Each track wheel of a trailer mover turns on a fixed axle, clamped to a side plate by one long bolt from outside. This part holds the bolt's inner end and moves the axle to tension the belt. Datum: the axle's centre on the plate's inner face; x towards the machine's end, z away from the plate.

Needs:
- Take an M8 bolt at x 0, tightened to 22 kN, without a spanner on the inside.
- Bridge the plate's slot, which runs along x and is 14.3 mm wide.
- Travel 3 mm either way along x, with a fine adjustment that can be reached from the machine's end and reacts on the plate's end face. The plate is 8 mm thick and ends at x 24.
- Pass a 4 mm chassis wall that lies on the plate, through a notch 36 mm high, centred on the axle, from x −20 to the open end.
- Keep within 25 mm of the plate on the inside.
- Rain and grit. 2,000 a year.

One profile can be nut, slider and adjuster, so I extrude it in 6061-T6, saw it to 32 mm and drill and tap two holes.

The block is 12 mm thick where the M8 thread goes through. The thread's shear area is about 0.75 × π × 8 × 12 = 226 mm², so 22 kN gives 97 MPa, about half of what the alloy bears in shear. At 32 mm high it rests on almost 9 mm of plate on each side of the slot. It has 2 mm of room above and below in the chassis notch, whose edges stop it from turning while the bolt is tightened.

A 4 mm arm, as thick as the chassis wall, runs out to a foot that drops 8 mm past the end of the plate. An M5 set screw in the foot pushes on the plate's end face and draws the axle outward. The foot starts at x 28, so 1 mm still remains to the plate at the inner end of the travel.

The model, in build123d:

```python
"""Tension block. The inner slider, tapped for the axle's bolt; the notch in the chassis keeps it from turning."""

from build123d import *

SLIDER_T, SLIDER_H, SLIDER_TAIL, SLIDER_REACH, SLIDER_FOOT, SLIDER_DROP, JACK_DOWN = 4, 32, 14, 28, 8, 8, 3
BLOCK_T = 12


def outline(corners):
    """A face from corners (x, y), each rounded if it has a radius as its third number."""
    turn = sum(a[0] * b[1] - b[0] * a[1] for a, b in zip(corners, corners[1:] + corners[:1]))
    with BuildSketch(mode=Mode.PRIVATE) as face:
        Polygon(*[c[:2] for c in (corners if turn > 0 else corners[::-1])], align=None)
        for x, y, radius in [c for c in corners if len(c) == 3]:
            fillet(face.vertices().sort_by_distance((x, y, 0))[0], radius)
    return face.sketch


UP = (Align.CENTER, Align.CENTER, Align.MIN)
SLIDER_END = SLIDER_REACH + SLIDER_FOOT


def block_section():
    return outline([(-SLIDER_TAIL, 0, 0.5), (SLIDER_REACH, 0, 1), (SLIDER_REACH, -SLIDER_DROP, 0.5), (SLIDER_END, -SLIDER_DROP, 0.5), (SLIDER_END, SLIDER_T, 2),
                    (SLIDER_TAIL, SLIDER_T, 2), (SLIDER_TAIL, BLOCK_T, 2), (-SLIDER_TAIL, BLOCK_T, 2)])


section = block_section()
hole = 8

with BuildPart(mode=Mode.PRIVATE) as part:
    extrude(Plane.XZ * section, SLIDER_H / 2, both=True)
    Cylinder(hole / 2, BLOCK_T, align=UP, mode=Mode.SUBTRACT)
    with Locations((SLIDER_REACH + SLIDER_FOOT / 2, 0, -JACK_DOWN)):
        Cylinder(5 / 2, SLIDER_FOOT + 2, rotation=(0, 90, 0), mode=Mode.SUBTRACT)

result = part.part
```
